In each wheel lift of a warehouse robot, two uprights stand on the deck, 50 mm to the left and right of a vertical ball screw, and hold its bearing plate 96 mm above the deck. M6 bolts run from the plate down through the deck, 22 mm in front of and behind the screw's plane, and the screw pulls the plate up with 4.3 kN at peak. Each upright also carries a 12 mm profile rail, whose seat lies 35.5 mm in front of that plane with M3 screws 10, 35, 60 and 85 mm up; two guide blocks 36 mm apart push and pull on it with 3.2 kN at peak. Dowel pins of 4 mm go into the deck 14 mm in front of and behind the screw's plane, and into the plate 14 mm in front of it; those of the second upright have room in the deck, so that it can follow the guide blocks. M8 x 1 sensors look toward the screw at heights of 10 and 72 mm, and 4,000 uprights are needed a year.

Everything but the cross holes and dowel holes runs the full height, so an extrusion in 6063-T6 suits 4,000 pieces a year. It is cut and faced to 96 mm.

The section is 14 to 16 mm thick round the two 7 mm bolt passages, which come with the extrusion. Between them it thins to an 8 mm web, where the sensors screw straight into M8 x 1 threads. The bolts take the screw's pull, about 1.1 kN each. The guide blocks add a couple of 3.2 kN x 36 mm = 115 N m on each upright, which over the 44 mm between its bolts puts another 2.6 kN on the front one, about 3.7 kN in all. An M6 bolt of class 8.8 can be tightened to some 9 kN, so the upright stays clamped, and the couple bends it with only about 12 MPa.

At the front the rail's seat is milled, with a shoulder 2 mm high that sets the rail straight. The M3 threads run 10 mm through solid metal and out into the bolt passage, so they need no blind tapping. Dowel holes, two in the foot and one in the top, place deck and bearing plate.

The model, in OpenSCAD:

```openscad
// Lift cheek.

$fn = 96;
eps = 0.01;

DOWEL_FIT = 0.02;
SMALL_DOWEL_IN = 5;

LIFT_INSET = 50;
NECK_FLOAT = 1.5;  // each way
NUT_BLOCK_FRONT = NECK_FLOAT - LIFT_INSET;
LIFT_CHEEK = [14, 66, 96];
LIFT_SENSOR_Z = [10, 72];
LIFT_BOLTS = [-22, 22];   // y
LIFT_DOWELS = [-14, 14];  // y

// MGN12
NECK_RAIL_WIDTH = 12;
NECK_RAIL_HOLES = [10, 35, 60, 85];
NECK_BLOCK_HEIGHT = 13;
NECK_RAIL_Y = NUT_BLOCK_FRONT + NECK_BLOCK_HEIGHT;
RAIL_SHOULDER = [3, 2];

WEB = 8;
BOLT_HOLE = 7;
SENSOR_THREAD = 8;
RAIL_THREAD = 3;
RAIL_THREAD_DEPTH = 12;
DOWEL = 4;

function unit(v) = v / norm(v);

// The whole outline from its right half.
function symmetric(half) = concat(half,
    [for (i = [len(half) - 1 : -1 : 0]) [-half[i][0], half[i][1], half[i][2]]]);

// The arc of radius r in the corner p between its neighbours a and b.
function corner_arc(a, p, b, r) =
    let (
        u = unit(a - p),
        v = unit(b - p),
        half = acos(u * v) / 2,
        centre = p + unit(u + v) * r / sin(half),
        start = p + u * r / tan(half) - centre,
        from = atan2(start[1], start[0]),
        turn = (180 - 2 * half) * (u[0] * v[1] - u[1] * v[0] < 0 ? 1 : -1),
        steps = ceil(abs(turn) * $fn / 360)
    )
    [for (i = [0 : steps])
        centre + r * [cos(from + turn * i / steps), sin(from + turn * i / steps)]];

// A closed outline through [x, y] or [x, y, corner radius].
module outline(points) {
    n = len(points);
    plain = [for (p = points) [p[0], p[1]]];
    polygon([
        for (i = [0 : n - 1])
            each len(points[i]) > 2
                ? corner_arc(plain[(i + n - 1) % n], plain[i], plain[(i + 1) % n], points[i][2])
                : [plain[i]]
    ]);
}

// Blind, and reamed for a pin that is pressed in so deep.
module dowel_seat(size, depth) {
    d = size - DOWEL_FIT;
    end = depth + 1;
    rotate_extrude()
        polygon([[0, -eps], [d / 2, -eps], [d / 2, end], [0, end + 0.3 * d]]);
}

// Its front edge has a seat and a shoulder for the profile rail.
module lift_cheek_section() {
    half = LIFT_CHEEK[0] / 2;
    back = LIFT_CHEEK[1] / 2;
    seat = NECK_RAIL_Y;
    edge = NECK_RAIL_WIDTH / 2;
    outer = edge + RAIL_SHOULDER[0];
    front = NECK_RAIL_Y - RAIL_SHOULDER[1];
    web = WEB / 2;
    difference() {
        outline(concat(
            [[-half, -14, 2], [-half, seat], [edge, seat], [edge, front],
             [outer, front, 1], [outer, -16, 2]],
            symmetric([[web, -11, 2], [web, 11, 2], [half, 14, 2], [half, back, 3]])
        ));
        for (y = LIFT_BOLTS)
            translate([0, y]) circle(d = BOLT_HOLE);
    }
}

difference() {
    linear_extrude(LIFT_CHEEK[2]) lift_cheek_section();

    // sensor threads, through the web
    for (z = LIFT_SENSOR_Z)
        translate([0, 0, z])
            rotate([0, -90, 0])
                cylinder(d = SENSOR_THREAD, h = WEB + 2 * eps, center = true);

    // rail threads, into the front bolt hole
    for (z = NECK_RAIL_HOLES)
        translate([0, NECK_RAIL_Y - eps, z])
            rotate([-90, 0, 0])
                cylinder(d = RAIL_THREAD, h = RAIL_THREAD_DEPTH + eps);

    // dowels: two below, one on top
    for (y = LIFT_DOWELS)
        translate([0, y, 0]) dowel_seat(DOWEL, SMALL_DOWEL_IN);
    translate([0, LIFT_DOWELS[0], LIFT_CHEEK[2]])
        mirror([0, 0, 1]) dowel_seat(DOWEL, SMALL_DOWEL_IN);
}
```
